This bracket holds the foot of the levelling link of a palletizing arm. It stands on a machined pillar of the turntable.

Datum: the point on the pillar's top straight under the link's pin; x runs rearward, y across.

- Pin axis: along y, 220 mm up.
- Link eye: 104 mm across, 70 mm wide, centred on y = 0, with 4 mm free on each side.
- Pin: 50 mm where it is held on both sides of the eye. Its flange, 84 mm across with six M6 screws on a 66 mm circle, seats at y = -69.
- Pillar: its flat top reaches from x = -34 to 192, and to y = ±70; M16 threads at x = -12 and 166, y = ±19; 12 mm dowels at (-12, -48) and (166, 48).

In work the link pulls or pushes with 2.5 kN. If the elbow drives into its stop, that becomes a pull of 55 kN with the link lying level, or a push of 63 kN with it leaning 40° back. 300 a year.

The link needs a fork whose two bores are truly in line, on a foot that spreads a high load. One ductile iron casting gives both, and it takes the shock of a stop better than grey iron.

Two 30 mm ears leave a gap of 78 mm, and the 50 mm bore runs through both in one pass. The flanks widen from a 52 mm radius round the pin to a foot about 260 mm long. With 55 kN level at 220 mm, the moment is 12.1 kN m, and the far pair of M16 screws takes about 30 kN each, far below what a 12.9 screw holds.

All four screws stand between the ears, where a key reaches them from above before the link goes in. The foot is 27 mm thick under their heads. Panels sunk 12 mm into the flanks save weight, and a 22 mm rib joins the ears.

It is cast on its flank with a core for the gap. Sole, ear faces and holes are then machined.

CAD program (FreeCAD, mm):

```python
"""Link bracket."""

import math
import FreeCAD as App
import Part
from FreeCAD import Vector

SHOULDER_OUT, SHOULDER_UP = 310, 660  # from axis 1, and from the base's sole
LINK_BACK, LINK_UP = 440, 220  # short side of the lower parallelogram
LINK_Y = 240
DRAFT, STOCK = 1.5, 4  # on castings
SLOPE = math.tan(math.radians(DRAFT))
LEAD_IN = 1  # chamfer at the mouth of a seat
DOWEL = (12, 28)
X, Y, Z = Vector(1, 0, 0), Vector(0, 1, 0), Vector(0, 0, 1)


def polar(r, angle, about=(0, 0)):
    return (about[0] + r * math.cos(math.radians(angle)), about[1] + r * math.sin(math.radians(angle)))


def ring(d, count, start=0, about=(0, 0)):
    return [polar(d / 2, start + 360 * k / count, about) for k in range(count)]


def outline(points, corner, z, inset=0):
    """A convex polygon with round corners, moved in by inset. A point (u, v, r) is a circle that the outline wraps on its way anticlockwise."""
    spots = [(Vector(p[0], p[1], z), p[2] if len(p) > 2 else 0) for p in points]
    ways = []
    for (a, ra), (b, rb) in zip(spots, spots[1:] + spots[:1]):
        line = b - a
        ways.append(math.atan2(line.y, line.x) + math.asin((ra - rb) / line.Length))
    arcs = []
    for (centre, r), before, after in zip(spots, ways[-1:] + ways, ways):
        turn = (after - before) % (2 * math.pi)
        start = before - math.pi / 2
        if not r:
            r = corner
            middle = start + turn / 2
            centre = centre - Vector(math.cos(middle), math.sin(middle), 0) * (corner / math.cos(turn / 2))
        arcs.append(Part.ArcOfCircle(Part.Circle(centre, Z, r - inset), start, start + turn))
    edges = []
    for arc, following in zip(arcs, arcs[1:] + arcs[:1]):
        edges += [arc.toShape(), Part.LineSegment(arc.EndPoint, following.StartPoint).toShape()]
    return Part.Wire(edges)


def block(points, corner, wide, end, edge):
    """A prism that narrows with draft from wide to end, where its edges are round. It is drawn on (x, z) and its height runs along -y."""
    foot = outline(points, corner, wide)
    head = outline(points, corner, end, SLOPE * abs(end - wide))
    solid = Part.makeLoft([foot, head], True, True)
    solid = solid.makeFillet(edge, [e for e in solid.Edges if abs(e.CenterOfMass.z - end) < 1e-4])
    return solid.transformed(App.Placement(Vector(), App.Rotation(X, 90)).toMatrix())


# the pivot's fork
SIDE_GAP = 4
EAR_T = 30
PIN_SCREWS = 6
LAND = 50  # the seals run on it
EYE_W, EYE_D = 70, 104
FLANGE, FLANGE_CIRCLE = 84, 66  # of the pin
GAP = EYE_W + 2 * SIDE_GAP
OVER = GAP + 2 * EAR_T

PILLAR_Z = 660
BRACKET_BOLTS_AT = [(x, LINK_Y + y) for x in (118, 296) for y in (-19, 19)]
PILLAR_DOWELS_AT = [(118, LINK_Y - 48), (296, LINK_Y + 48)]
BRACKET_UP, BRACKET_T = SHOULDER_UP + LINK_UP - PILLAR_Z, 30
BRACKET_X = LINK_BACK - SHOULDER_OUT
BRACKET_FLANK = [(-58, -STOCK), (202, -STOCK), (172, BRACKET_T + 2, 30), (0, BRACKET_UP, EYE_D / 2)]
BRACKET_PANEL = [(-26, 52), (146, 52), (34, 160), (-26, 150)]  # sunk in both flanks
BRACKET_FIXTURE_AT = [(0, 76), (108, 70), (10, 130)]


def bracket_gap():
    gap = Part.makeBox(330, GAP, 320 - BRACKET_T, Vector(-90, -GAP / 2, BRACKET_T))
    gap = gap.makeFillet(4, [e for e in gap.Edges if abs(e.Length - 330) < 1e-4])
    return gap.cut(Part.makeBox(22, 100, 120, Vector(51, -50, 0)))  # the rib between the ears


def link_bracket_casting():
    half = OVER / 2
    casting = block(BRACKET_FLANK, 10, 0, half - 1, 4).fuse(block(BRACKET_FLANK, 10, 0, 1 - half, 4))
    for way in (-1, 1):
        casting = casting.cut(block(BRACKET_PANEL, 12, way * (half + 13), way * (half - 13), 5))
    # round pads that stand 1 over the cast skin, faced to the fork's width
    r = (FLANGE + 8) / 2
    for way in (-1, 1):
        casting = casting.fuse(Part.makeCone(r + 2, r, 2, Vector(0, way * (half - 2), BRACKET_UP), Vector(0, way, 0)))
    return casting.removeSplitter().cut(bracket_gap())


half = OVER / 2
bracket = link_bracket_casting()

# sole
bracket = bracket.cut(Part.makeBox(280, 160, 2 * STOCK, Vector(-68, -80, -2 * STOCK)))

# pin bore, with a lead-in at both ends
bracket = bracket.cut(Part.makeCylinder(LAND / 2, OVER + 4, Vector(0, -half - 2, BRACKET_UP), Y))
for way in (-1, 1):
    mouth = Part.makeCone(LAND / 2 + LEAD_IN + 1, LAND / 2, LEAD_IN + 1, Vector(0, way * (half + 1), BRACKET_UP), Vector(0, -way, 0))
    bracket = bracket.cut(mouth)

holes = []
# bracket screws, M16, sunk 3
for x, y in BRACKET_BOLTS_AT:
    x, y = x - BRACKET_X, y - LINK_Y
    holes.append(Part.makeCylinder(17.5 / 2, BRACKET_T + 3, Vector(x, y, -1)))
    holes.append(Part.makeCylinder(26 / 2, 3 + 2, Vector(x, y, BRACKET_T - 3)))

# dowels, drilled 2 deeper than they are reamed
for x, y in PILLAR_DOWELS_AT:
    holes.append(Part.makeCylinder(DOWEL[0] / 2, 18 + 2 + 2, Vector(x - BRACKET_X, y - LINK_Y, -2)))

# pin screws, M6, 14 deep
for x, z in ring(FLANGE_CIRCLE, PIN_SCREWS, 0, (0, BRACKET_UP)):
    holes.append(Part.makeCylinder(6 / 2, 14 + 2, Vector(x, -half - 2, z), Y))
    holes.append(Part.makeCylinder(5 / 2, 17 + 2, Vector(x, -half - 2, z), Y))

# a casting is screwed to the machine's plate through the fixture holes
for x, z in BRACKET_FIXTURE_AT:
    holes.append(Part.makeCylinder(6.6 / 2, OVER + 4, Vector(x, -half - 2, z), Y))

for hole in holes:
    bracket = bracket.cut(hole)

result = bracket.removeSplitter()
Part.show(result)
```
